- Lower of two stacked air pistons that lift a valve's stem 0.8 mm; also passes the spring's 350 N down to a button when shut.
- Heights from the chamber's floor, valve shut. Button's top: −12.9 mm. Plastic guide for a 7.84 mm rod: −9.7 to −6.0. Smooth 8.2 mm bore: −6.0 to −1.4, then flaring to the floor.
- Cylinder bore: 31.5 mm from 0 to 4.8, wider above.
- A fixed divider lies from 7.8 to 12.8. Its 8.2 mm bore is smooth from 8.5 to 11.4 and flares above.
- The upper piston rests on this part at 15.6, in a 7.92 mm socket 2 mm deep.
- When open, gas at up to 10 bar under a 24.3 mm diaphragm presses the button up against this part, with 464 N at most.
- Air, 4 to 6.2 bar, arrives down the centre through a 3 mm bore. It must reach the spaces under both pistons; the space above this one is vented.
- O-ring cord 1.5 mm; low friction.
- 3,000 a year, up to 120 °C; baked at 200 °C with the air on.

Piston and rod are one turning in 6061-T6, anodised for the sliding faces. The rod is 7.84 mm and runs from the button to the upper piston's socket, 28.5 mm.

The piston is 31.2 mm across and 4 mm thick, 0.8 mm off the floor when shut. Its O-ring groove spans 1.8 to 3.8 mm, so after the stroke the ring is still below 4.8, where the bore widens.

Two rod grooves, centred at −3.8 and 9.6 mm, likewise stay in smooth bore at both ends of travel. All grooves leave 1.27 mm for the 1.5 mm cord: 15% squeeze, which seals air and slides lightly.

A 3 mm bore comes down from the top and stops 1 mm below the floor, above the lowest seal. Cross holes of 1.5 mm at −0.2 and 12.5 mm open into the two flares, one under each piston.

The upper rod groove is weakest: 727 mm² × 0.62 MPa = 451 N from the air and at most 464 N from the button make 915 N, which over 18 mm² is 51 MPa. At 200 °C 6061-T6 still bears about 100 MPa.

The model, in FreeCAD:

```python
"""Lower piston, upright as fitted. Z = 0 lies 3 mm below the chamber's floor: take 3 off for the brief's heights."""

from math import radians, tan
import FreeCAD as App
import Part
from FreeCAD import Vector

EDGE = 0.3  # broken edges
SEAT_ID = 7.8
SEAT_Z = 8
SEAT_H = 2.15
SEAT_EDGE = 0.1
SEAT_DISH = 0.08
PLIES = 3
FOIL = 0.1
BUTTON_H = 3.9
BUTTON_CROWN = 55
CREST_ID = SEAT_ID + 2 * SEAT_EDGE
BUTTON_Z = SEAT_Z + SEAT_H - SEAT_DISH + PLIES * FOIL - CREST_ID**2 / (8 * BUTTON_CROWN)
NUT_TOP = 24
ROD_D, ROD_BORE = 7.84, 8.2  # the plastic guide keeps the rod off the bore, with play left when hot
ROD_SOCKET_L = 2
LOW_BORE = 31.5
PISTON_PLAY = 0.3
LOW_Z = 3.8
UP_Z = 16.6
PISTON_T = 4
ROD_TIP = BUTTON_Z + BUTTON_H - NUT_TOP
ROD_JOINT = UP_Z + ROD_SOCKET_L
AIR_D, AIR_END, CROSS_D, CROSS_ZS = 3, 2, 1.5, (2.8, 15.5)
GROOVE_W = 2
GLAND_DEPTH = 1.27
LOW_ROD_SEALS = (-0.8, 12.6)


def disc(d, z0, z1):
    """A round length on the z axis."""
    return Part.makeCylinder(d / 2, z1 - z0, Vector(0, 0, z0))


def groove(inner, outer, z0, z1):
    return disc(outer, z0, z1).cut(disc(inner, z0, z1))


def drilled(mouth, d, depth, angle=140):
    """A blind hole down from the height mouth, ending in the drill's point."""
    end = mouth - depth
    point = Part.makeCone(d / 2, 0, d / 2 / tan(radians(angle / 2)), Vector(0, 0, end), Vector(0, 0, -1))
    return disc(d, end, mouth + 1.5).fuse(point)


def rims(shape, *places):
    """The round edges at each (diameter, height)."""
    return [e for e in shape.Edges if isinstance(e.Curve, Part.Circle)
            and any(abs(e.Curve.Radius - d / 2) < 0.001 and (e.Curve.Center - Vector(0, 0, z)).Length < 0.001
                    for d, z in places)]


def seal_groove(sealed_bore, z):
    return groove(sealed_bore - 2 * GLAND_DEPTH, sealed_bore, z - GROOVE_W / 2, z + GROOVE_W / 2)


d = LOW_BORE - PISTON_PLAY
piston = disc(d, LOW_Z, LOW_Z + PISTON_T).fuse(disc(ROD_D, ROD_TIP, ROD_JOINT)).removeSplitter()
piston = piston.makeChamfer(
    EDGE, rims(piston, (d, LOW_Z), (d, LOW_Z + PISTON_T), (ROD_D, ROD_TIP), (ROD_D, ROD_JOINT)))
piston = piston.cut(seal_groove(LOW_BORE, LOW_Z + PISTON_T / 2))
for z in LOW_ROD_SEALS:
    piston = piston.cut(seal_groove(ROD_BORE, z))
piston = piston.cut(drilled(ROD_JOINT, AIR_D, ROD_JOINT - AIR_END))
for z in CROSS_ZS:
    piston = piston.cut(Part.makeCylinder(CROSS_D / 2, 2 * ROD_D, Vector(0, -ROD_D, z), Vector(0, 1, 0)))

result = piston
Part.show(result)
```
